The upper corners of a robot's body each show two lamps and let two distance sensors look out. This housing closes such a corner.

Datum: centre of the corner's radius, with x and y outward along the two sides; heights from the tray's underside.
- Tray, 4 mm, its edge 41 mm from the centre: M4 threads at (34, -105), (24, 24) and (-105, 34), reached from below.
- At two of a robot's three such corners a scanner stands inside and reaches out to 26 mm from the centre, at heights -7 to 43.
- On each side, 83 mm from the centre: a flush lamp lens 41.7 x 20.7 mm with 6 mm corners, at height 17.
- Each sensor needs a clear opening from 26 to 116 mm from the centre, heights 37 to 55.
- A bumper passes outside at 48.3 mm from height 57 up, with its flange at height 72. It takes the knocks.
- Neighbouring panels begin 120.8 mm from the centre.

Visible part, indoors, wiped with cleaner. 3,000 a year.

A visible shell with four windows, 3,000 times a year, pays for a mould. I choose PC-ABS with 3 mm walls, tough enough for a part that people brush against.

The section runs 120 mm along one side, round the corner and 120 mm along the other, which leaves a 0.8 mm seam to the next panels at the top. The ends draw in by 0.6° towards the foot for draft, so the seam widens to 1.6 mm there. The outer face is 48 mm from the centre at the top and leans in 1° towards the foot for draft, so it stays inside the bumper. It ends at height 71.6, just under the bumper's flange.

The windows look two ways, across the mould's opening, so each side has its own slide. The lamp's opening is 42.1 x 21.1 mm at the back of the wall, 0.2 mm larger all round than the lens, and widens by 0.1 mm a side towards the face to free the slide. The sensor's is 90 x 18.

At the foot a 3 mm flange turns in under the tray. Its three screw holes are drilled after moulding, and it carries the gate, so neither shows. A shallow groove runs up one face beside the corner.

The part in CadQuery (millimetres):

```python
"""Corner housing. Heights (z) count from the floor: the tray's underside is at z = 220."""

import math
import cadquery as cq

SIDES = (1, -1)
CLEAR = {3: 3.4, 4: 4.5, 5: 5.5, 6: 6.6, 8: 9}  # ISO 273 clearance holes
CORNER_R = 48
FASCIA_Z = 217
DECK_TOP, DECK_T = 300, 5
DECK_Z = DECK_TOP - DECK_T
WALL, SEAM, DRAFT, EDGE_DRAFT = 3, 0.4, 1, 0.6
SLOPE, EDGE_SLOPE = math.tan(math.radians(DRAFT)), math.tan(math.radians(EDGE_DRAFT))
LEG = 120  # straight length of a corner housing on each side
CORNER_FIX = [(34, -105), (24, 24), (-105, 34)]
LAMP_W, LAMP_H, LAMP_R, LAMP_Z, LAMP_AT = 42, 21, 6, 237, 83
SCOOP = (-33, 57, 20, 38)  # proximity sensor's window, from the lamp's middle
TRAY_Z = 220


def outline(points, corner, r):
    """A sketch through points, with one corner rounded."""
    return (
        cq.Sketch()
        .polygon([*points, points[0]])
        .vertices(cq.NearestToPointSelector((*points[corner], 0)))
        .fillet(r)
    )


def oblong(u0, u1, v0, v1, height=0, r=0):
    sketch = cq.Sketch().rect(u1 - u0, v1 - v0)
    if r:
        sketch = sketch.vertices().fillet(r)
    return sketch.moved(cq.Location((u0 + u1) / 2, (v0 + v1) / 2, height))


def round_corner(section, leg):
    """A section (distance from the corner's middle, height) led along one leg, round the corner and along the other."""
    return (
        cq.Workplane("XZ").placeSketch(section).extrude(leg)
        .union(cq.Workplane("XZ").placeSketch(section).revolve(90, (0, 0, 0), (0, 1, 0)))
        .union(cq.Workplane("YZ", origin=(-leg, 0, 0)).placeSketch(section).extrude(leg))
    )


HOUSING_TOP, SLIDE_Z = DECK_Z - WALL - SEAM, FASCIA_Z + 2


def housing_face(z):
    return CORNER_R - (HOUSING_TOP - z) * SLOPE


# planes on the drafted outer faces, facing outwards
LAMP_SEATS = [
    cq.Plane((housing_face(LAMP_Z), -LAMP_AT, LAMP_Z), (0, 1, 0), (1, 0, -SLOPE)),
    cq.Plane((-LAMP_AT, housing_face(LAMP_Z), LAMP_Z), (-1, 0, 0), (0, 1, -SLOPE)),
]


def housing_body():
    section = outline(
        [(20, FASCIA_Z), (housing_face(FASCIA_Z), FASCIA_Z), (CORNER_R, HOUSING_TOP), (20, HOUSING_TOP)], 1, 2
    )
    body = round_corner(section, LEG)

    short = LEG - 80 * EDGE_SLOPE
    ends = (
        cq.Workplane("XY", origin=(0, 0, FASCIA_Z - 1))
        .placeSketch(oblong(-short, 60, -short, 60), oblong(-LEG, 60, -LEG, 60, 80))
        .loft(ruled=True)
    )
    body = body.intersect(ends)

    for seat, hand in zip(LAMP_SEATS, SIDES):
        lamp = (-LAMP_W / 2, LAMP_W / 2, -LAMP_H / 2, LAMP_H / 2)
        scoop = (*sorted(hand * u for u in SCOOP[:2]), *SCOOP[2:])
        for (u0, u1, v0, v1), r in ((lamp, LAMP_R), (scoop, 1.5)):
            window = (
                cq.Workplane(seat)
                .workplane(offset=-(WALL + 1))
                .placeSketch(
                    oblong(u0, u1, v0, v1, 0, r),
                    oblong(u0 - 0.2, u1 + 0.2, v0 - 0.2, v1 + 0.2, WALL + 2, r),
                )
                .loft(ruled=True)
            )
            body = body.cut(window)

    # the seam beside the corner is a groove
    groove = (
        cq.Workplane("YZ", origin=(-2.5, 0, 0))
        .polyline([(housing_face(SLIDE_Z) - 1, SLIDE_Z), (60, SLIDE_Z), (60, HOUSING_TOP), (CORNER_R - 1, HOUSING_TOP)])
        .close()
        .extrude(1.5)
    )
    return body.cut(groove)


def housing_room():
    top, low = HOUSING_TOP + 5, FASCIA_Z - 1
    section = outline(
        [
            (0, low),
            (27.9, low),
            (28, TRAY_Z),
            (housing_face(TRAY_Z) - WALL, TRAY_Z),
            (housing_face(top) - WALL, top),
            (0, top),
        ],
        3,
        0.8,
    )
    inside = cq.Workplane("XY", origin=(-LEG - 50, -LEG - 50, low)).box(
        LEG + 50, LEG + 50, top - low, centered=False
    )
    return round_corner(section, LEG + 50).union(inside)


fixings = (
    cq.Workplane("XY", origin=(0, 0, FASCIA_Z))
    .pushPoints(CORNER_FIX)
    .circle(CLEAR[4] / 2)
    .extrude(WALL)
)

result = housing_body().cut(housing_room()).cut(fixings)
```
